Three phase leads are soldered to a ring-shaped board on a motor's winding. Pulling or shaking them must not load the solder joints.

1. Leads: 2.6 mm over PTFE insulation, with 2.5 mm2 of strands, about 2 mm across. They cross side by side at 39.5, 44 and 48.5 mm from the motor's axis, 8.5 mm above the board.
2. Board: 1.6 mm thick, from radius 34 to 54.5 mm, with two 2 mm holes at radii 37.5 and 50.5 mm on one radial line.
3. Free height above the board: 14 mm.
4. Leads go in by hand, without tools, after soldering. The whole winding is then varnished.
5. One a motor, 6,000 a year.

The leads are already soldered to the board when they go in, so closed holes would mean threading each one through from its free end. The holder is therefore a comb, open at the top. It is moulded in PBT-GF30, as a flat plate 2.5 mm thick, 18 mm long and 11.5 mm high.

Each lead rests in a 2.6 mm round seat below a 2.2 mm throat. The insulation squeezes through and is then held, while the 2 mm strands pass without being pinched. Chamfers widen the mouth to 3.2 mm, so a finger can push the lead home. Between neighbouring seats 1.9 mm of plastic remains.

Two pegs, 1.8 mm across and 2.2 mm long, pass through the board and stop the comb turning. Epoxy round them and under the foot keeps it from tipping when a lead is pulled. A lead with plain insulation could still slide lengthwise: the 2.6 mm seat does not squeeze it, and varnish does not stick to plain PTFE, so a pull would reach the solder joint. The leads' designer is therefore asked for insulation that is etched for bonding, from 10 mm before the comb to 10 mm behind it, so that the varnish locks the leads in their seats. Until the leads come etched, a pull can still reach the solder joints.

CAD program (build123d, mm):

```python
"""Lead holder. A comb into which the three phase leads are pressed: x is outward, y = 0 stands on the connection ring."""

from build123d import *

EDGE = 0.5  # lead-in chamfers
HOLDER_SPAN = (35, 53)
HOLDER_T = 2.5
HOLDER_H = 11.5
HOLDER_PEGS = (37.5, 50.5)
HOLDER_PEG_D = 1.8
HOLDER_PEG_L = 2.2
HOLDER_THROAT = 2.2
POWER_LEAD_D = 2.6  # over PTFE, which must be etched here so that the varnish bonds it to its seat
PHASE_LANES = (48.5, 44, 39.5)
LEAD_RISE = 8.5


def outline(points, plane=Plane.XY):
    """A sketch through corners (x, y) or (x, y, radius)."""
    with BuildSketch(plane) as shape:
        Polygon(*[p[:2] for p in points], align=None)
        for x, y, radius in (p for p in points if len(p) == 3):
            fillet(shape.vertices().sort_by_distance((x, y, 0))[0], radius)
    return shape.sketch


with BuildPart() as holder:
    with BuildSketch() as comb:
        add(outline([(HOLDER_SPAN[0], 0), (HOLDER_SPAN[1], 0), (HOLDER_SPAN[1], HOLDER_H, 1), (HOLDER_SPAN[0], HOLDER_H, 1)]))
        with Locations([(r, LEAD_RISE) for r in PHASE_LANES]):
            Circle(POWER_LEAD_D / 2, mode=Mode.SUBTRACT)
            Rectangle(HOLDER_THROAT, HOLDER_H, align=(Align.CENTER, Align.MIN), mode=Mode.SUBTRACT)
        chamfer([v for v in comb.vertices().group_by(Axis.Y)[-1] if min(abs(v.X - r) for r in PHASE_LANES) < HOLDER_THROAT], EDGE)
    extrude(amount=HOLDER_T / 2, both=True)
    with BuildSketch(Plane.XZ):
        with Locations([(r, 0) for r in HOLDER_PEGS]):
            Circle(HOLDER_PEG_D / 2)
    extrude(amount=HOLDER_PEG_L)
    chamfer(holder.edges().group_by(Axis.Y)[0], 0.3)

result = holder.part
```
